This line brings up to 600 sccm of pure nitrogen from a flow controller to a precursor valve, under vacuum and with traces of precursor possible. With the chamber's axis at x = y = 0, the floor at z = 0 and the front at −y, in mm, it joins a weld gland for 6.35 tube at (−59.5, −59.5, 650) that points to the rear, and another at (−406.7, 170, 562.8) that points up. On the way it passes a wall at x = −380 through a window from y = 30 to 275 and z = 550 to 690, where a clip holds it at y = 170, z = 650; a hot source fills x = −171 to −82, y = −83 to 15, z = 301 to 719, and an exhaust pipe of 44 stands on the chamber's axis. One per machine, 40 a year.

A straight run between the two ends would cut through the hot source. So the line first goes 229.5 to the rear, passing between source and exhaust with about 20 free on the hot side, then 347 to the left through the window, and 87 down to the controller.

Two bends do it, both of radius 15, and every leg runs along one axis, which makes the tube easy to bend and check. No joint lies between the ends, so nothing can leak or trap gas there.

The tube is 316L, 6.35 × 0.9, to match the glands. It is bought electropolished, as the bore can't be polished well after bending, and is passivated after welding.

The shortest straight end is 72, which leaves room for an orbital welding head. The middle leg already lies at y = 170 and z = 650, so the clip holds it without strain.

The part in CadQuery (millimetres):

```python
"""Second carrier line."""

import math

import cadquery as cq

HALF = 380  # half the centre cabinet's width and depth
SHEET = 2  # thickness of the plate that carries the flow controllers
FEED_R = 131
FEED_ANGLES = (195, 243, 297, 345)
LINE_D = 6.35
LINE_WALL = 0.9
LINE_BEND = 15
GASKET = 0.7
GLAND_L = 28
TAIL = GASKET + GLAND_L
VALVE_PORT = 28.5
VALVE_BASE = 12.7
VALVE_Z = (620, 650, 650, 620)
STANDOFF = 12
GAS_FACE_X = -(HALF + STANDOFF + SHEET)
GAS_X = GAS_FACE_X - VALVE_BASE
CARRIER_Y = (130, 170, 210, 250)
MFC_L = 124
MFC_Z = VALVE_Z[3] - VALVE_PORT - 2 * TAIL - MFC_L / 2


def bent_line(*points):
    """A gas line through these points, with its origin at the first."""
    points = [cq.Vector(*point) - cq.Vector(*points[0]) for point in points]
    path = cq.Wire.makePolygon(points).fillet(LINE_BEND)
    return (
        cq.Workplane(cq.Plane(origin=(0, 0, 0), normal=points[1]))
        .circle(LINE_D / 2)
        .circle(LINE_D / 2 - LINE_WALL)
        .sweep(cq.Workplane(obj=path))
    )


def carrier_route(number):
    angle = math.radians(FEED_ANGLES[number - 1])
    x, y, z = FEED_R * math.cos(angle), FEED_R * math.sin(angle) + VALVE_PORT + TAIL, VALVE_Z[number - 1]
    end_y = CARRIER_Y[number - 1]
    return (x, y, z), (x, end_y, z), (GAS_X, end_y, z), (GAS_X, end_y, MFC_Z + MFC_L / 2 + TAIL)


result = bent_line(*carrier_route(2))
```
